The lower conductor of a 36 kV vacuum interrupter carries the whole unit and one contact. Heights are from its outer end: the breaker's terminal, tapped M24 × 2 and 32 mm deep, has its flat face at 29 mm; a steel cap floor with a 36 mm hole lies from 31 to 32.5 mm; a brace with a 30 mm bore grips the stem from about 50 to 55 mm; and the contact's back, with a 16 mm hole open to 6 mm depth, sits at 84.16 mm. Above the cap floor there is vacuum, so the joint to the cap must be tight, and the space there is free up to 60 mm across and 5 mm high. It carries 800 A, 18.4 kA for 4 s and 2,200 N of axial thrust; 12,000 are needed a year.

Current and vacuum together call for oxygen-free copper, turned from bar since every feature is round. The stud has a 3 mm relief, 21 mm across, behind its thread. That is the smallest section, 346 mm²: 2.3 A/mm² in service, and about 65 K of heating from 18.4 kA in 4 s.

The seat is 35.8 mm across and stands 2 mm proud of the cap, so the terminal presses on copper and not on steel. Inside, a flange 44 mm across and 3 mm thick laps the cap floor by 4 mm all round for a vacuum-tight braze.

The body is 29.8 mm across, which leaves 0.2 mm for the brace. A spigot, 15.92 mm across and 5 mm long, centres the contact, while the shoulder round it takes the thrust.

CAD program (CadQuery, mm):

```python
"""Fixed stem. Its seat passes the cap and bears on the breaker's terminal; its flange is brazed inside the cap."""

import cadquery as cq

CERAMIC_L = 82
FOIL_T = 0.1
FIXED_CAP_H = 13
MOVING_CAP_H = 16
CAP_T = 1.5
BEND_R = 2  # inside radius of drawn corners
RING_T = 0.8
BRAZE_PLAY, PIERCED_PLAY = 0.08, 0.2  # off a brazed spigot in a bored hole and in a pierced one
EDGE = 0.5
SHIELD_T = 1
CUP_H = 21
DISC_T = 5
BELLOWS_L = 83
STUD_D = 24
STUD_CHAMFER = 1.5
FIXED_OUT = 31
STEM_D = 30
SPIGOT_D, SPIGOT_L = 16, 5
SEAT_D, SEAT_T, RELIEF_D, RELIEF_W = 36, 2, 21, 3
FLANGE_D, FLANGE_T = 44, 3
NECK_L = SHIELD_T + BRAZE_PLAY / 2
COLLAR_FLANGE_T = 1.5
SOCKET_Z = -CAP_T - COLLAR_FLANGE_T
Z_FLOOR = FIXED_OUT + CAP_T
Z_LOWER = FIXED_OUT + FIXED_CAP_H + FOIL_T
Z_RING = Z_LOWER + CERAMIC_L + FOIL_T + RING_T
Z_UPPER = Z_RING + FOIL_T
Z_TOP = Z_UPPER + CERAMIC_L + FOIL_T + MOVING_CAP_H
Z_BELLOWS = Z_TOP + SOCKET_Z - BELLOWS_L
Z_HOOD = Z_BELLOWS - BEND_R - SHIELD_T
Z_MOVING = Z_HOOD + SHIELD_T - NECK_L
FIXED_L = Z_MOVING - 2 * (CUP_H + DISC_T)

seat = FIXED_OUT - SEAT_T

# Threaded stud and its relief
stem = (
    cq.Workplane("XY")
    .circle(STUD_D / 2)
    .extrude(seat - RELIEF_W)
    .faces("<Z")
    .edges()
    .chamfer(STUD_CHAMFER)
    .faces(">Z")
    .workplane()
    .circle(RELIEF_D / 2)
    .extrude(RELIEF_W)
)

# Seat, chamfered on its lower rim
stem = (
    stem.faces(">Z")
    .workplane()
    .circle((SEAT_D - PIERCED_PLAY) / 2)
    .extrude(SEAT_T + CAP_T)
    .edges(cq.selectors.RadiusNthSelector(-1))
    .edges("<Z")
    .chamfer(EDGE)
)

# Flange, stem and spigot
stem = (
    stem.faces(">Z")
    .workplane()
    .circle(FLANGE_D / 2)
    .extrude(FLANGE_T)
    .faces(">Z")
    .workplane()
    .circle((STEM_D - PIERCED_PLAY) / 2)
    .extrude(FIXED_L - Z_FLOOR - FLANGE_T)
    .faces(">Z")
    .workplane()
    .circle((SPIGOT_D - BRAZE_PLAY) / 2)
    .extrude(SPIGOT_L)
    .faces(">Z")
    .edges()
    .chamfer(EDGE)
)

result = stem
```
